Design the pinion that raises a microscope's stage. A reduction wheel drives it at one end, it moves a rack at the other, and a separate shaft passes through it. Positions are measured outward along the axis from the rack's inner side face.

- Rack: module 0.5, 20 degree teeth, 4 mm wide, pitch line 5 mm from the axis.
- Bearing: 8 mm bore from 8 to 61 mm. Its end faces must locate the pinion endways.
- Wheel: 7.5 mm bore with a 0.3 mm chamfer at each mouth, 6.8 mm long, beginning at 61.1 mm.
- Inner shaft: 5.97 mm, running right through and turning independently.
- Torque: up to 430 N mm, when the fine drive is turned against a stop until its brake slips. Forcing the coarse knob against a stop can add more; that is to be tested.
- Yearly need: 400.

At 5 mm radius, 430 N mm puts 430 / 5 = 86 N on the rack. With 3.8 mm of tooth in mesh, that is 86 / (3.8 × 0.5 × 0.32) = about 140 MPa at the tooth root, so gear and shaft are one piece of 42CrMo4, turned and then toothed.

Twenty teeth of module 0.5 fit the 5 mm pitch radius. Their roots lie on 8.75 mm, above the 7.97 mm journal, so the cutter can run out over the shaft without marking it. The teeth continue to 7.9 mm, and their end face is the collar that meets the bearing.

The journal has 0.03 mm of play in its bearing, and the 6 mm bore gives the inner shaft the same.

A 7.47 mm seat takes the wheel, but the small shoulder behind it does not stop the wheel at 61.1 mm. The wheel's chamfer opens its bore to 8.1 mm, so the 7.97 mm shoulder would enter it and let the wheel 0.15 mm too far in, which would leave only 0.05 mm of end play instead of 0.2 mm. A journal 0.15 mm longer would stop the wheel on its chamfer, but any error in the chamfer would then go into the end play. The wheel is therefore bonded against a slotted 0.2 mm shim on the bearing's end, with the collar held against the other end. The shim stops the wheel 0.15 mm before the shoulder would, and leaves the 0.2 mm of end play when it is drawn out after the bond has set.

The bond carries the torque over the 6.2 mm between the chamfers: 430 / (3.75 × π × 7.5 × 6.2) = 0.8 MPa of shear, and no key has to be cut into a wall only 0.7 mm thick.

CAD program (FreeCAD, mm):

```python
"""Focus pinion."""

import FreeCAD as App
import Part
from FreeCAD import Vector
from math import acos, cos, degrees, pi, radians, sin, tan

Z = Vector(0, 0, 1)
MODULE, PINION_TEETH = 0.5, 20


def polar(r, angle, z):
    return Vector(r * cos(radians(angle)), r * sin(radians(angle)), z)


def turned(points, seam):
    """Revolves an (r, z) outline about Z, with the seam at the given angle."""
    wire = Part.makePolygon([Vector(r, 0, z) for r, z in points + points[:1]])
    return Part.Face(wire).rotated(Vector(), Z, seam).revolve(Vector(), Z, 360)


def teeth(body, module, count, a, b):
    """Cuts 20 degree involute teeth from z = a to b, with a tooth on +x and a backlash of a tenth of the module."""
    pitch = module * count / 2
    base, root, tip = pitch * cos(radians(20)), pitch - 1.25 * module, pitch + 1.1 * module

    def involute(r):
        t = acos(min(base / r, 1))
        return degrees(tan(t) - t)

    def flank(r, side):
        return polar(r, side * (degrees((pi / 2 + 0.1) / count) + involute(r) - involute(pitch)), a)

    outer = Vector(tip + module, 0, a)
    gap = Part.Face(Part.Wire([
        Part.Arc(flank(root, -1), flank(pitch, -1), flank(tip, -1)).toShape(),
        Part.LineSegment(flank(tip, -1), outer).toShape(),
        Part.LineSegment(outer, flank(tip, 1)).toShape(),
        Part.Arc(flank(tip, 1), flank(pitch, 1), flank(root, 1)).toShape(),
        Part.LineSegment(flank(root, 1), flank(root, -1)).toShape(),
    ])).extrude(Z * (b - a))
    return body.cut([gap.rotated(Vector(), Z, (k + 0.5) * 360 / count) for k in range(count)])


# outer corners and mouths are chamfered
edge, step_edge, end_edge = 0.3, 0.25 / 3, 0.245
blank = turned([
    (11 / 2 - edge, 0.2),
    (11 / 2, 0.2 + edge),
    (11 / 2, 7.9 - edge),
    (11 / 2 - edge, 7.9),
    (7.97 / 2, 7.9),
    (7.97 / 2, 61.1 - step_edge),
    (7.97 / 2 - step_edge, 61.1),  # a shim sets the wheel's place, not this shoulder
    (7.47 / 2, 61.1),
    (7.47 / 2, 67.9 - end_edge),
    (7.47 / 2 - end_edge, 67.9),
    (6 / 2 + end_edge, 67.9),
    (6 / 2, 67.9 - end_edge),
    (6 / 2, 0.2 + edge),
    (6 / 2 + edge, 0.2),
], seam=180 / PINION_TEETH)  # in a tooth gap, so that no tooth is split

result = teeth(blank, MODULE, PINION_TEETH, 0.2, 7.9)
Part.show(result)
```
